A solid foam tyre is pushed onto a cast wheel from the inner side, and something must then hold it there. The same part should keep slush and stones out of the wheel's hollow back. With four wheels a robot, we use 400 a year.

All sizes are from the wheel's axis. The tyre's seat ends at radius 106, and the rim on the far side stands up to 116. The free tyre is 3 mm wider than its 68 mm seat, so it must be squeezed home. Six M4 threads lie at radius 100.5 in the wheel's end face, which is flat from there to 105. The finished wheel slides on over a hub flange 102 across.

When the robot turns on the spot, the tyre pushes inward with up to 390 N near the ground. Expect salt, water and grit.

A flat ring does both jobs, so it is laser-cut from 3 mm 5052 and powder coated, with no forming.

Its outside radius of 116 matches the far rim, so the tyre's bead is gripped over 10 mm on both sides. The bore is 120 mm: small enough to shield most of the wheel's back, and 9 mm clear of the hub flange all round.

Six 4.5 mm holes at radius 100.5 pull it flat against the wheel and squeeze the bead. But the tyre pushes the ring away from the wheel's face, so only the screws hold it, and they are 100 mm apart. If 390 N acts midway between two of them and spreads over 60 mm of edge, it bends the 56 mm wide ring with 195 × (50 − 15) = 6,825 N·mm. In 2 mm sheet the section would be 56 × 2² / 6 = 37.3 mm³ and bending 183 N/mm², and 5052-H32 can yield from about 160.

The ring is therefore 3 mm thick: the section is 84 mm³ and bending 81 N/mm². M4 x 10 screws still reach 7 mm into the wheel.

The part in CadQuery (millimetres):

```python
"""Bead ring. Clamps the tyre against the rim and shields the wheel's back.

z runs outward along the wheel's axis from the robot's middle plane; the face at z = 186 lies against the wheel."""

import cadquery as cq

CLEAR = {3: 3.4, 4: 4.5, 5: 5.5, 6: 6.6, 8: 9}
RIM_R = 116
SEAT_FROM = 186
BEAD_SCREWS = 6
BEAD_SCREW_R = 100.5
BEAD_RING_T = 3
BEAD_RING_BORE = 120

result = (
    cq.Workplane("XY", origin=(0, 0, SEAT_FROM))
    .circle(RIM_R)
    .circle(BEAD_RING_BORE / 2)
    .polarArray(BEAD_SCREW_R, 0, 360, BEAD_SCREWS)
    .circle(CLEAR[4] / 2)
    .extrude(-BEAD_RING_T)
)
```
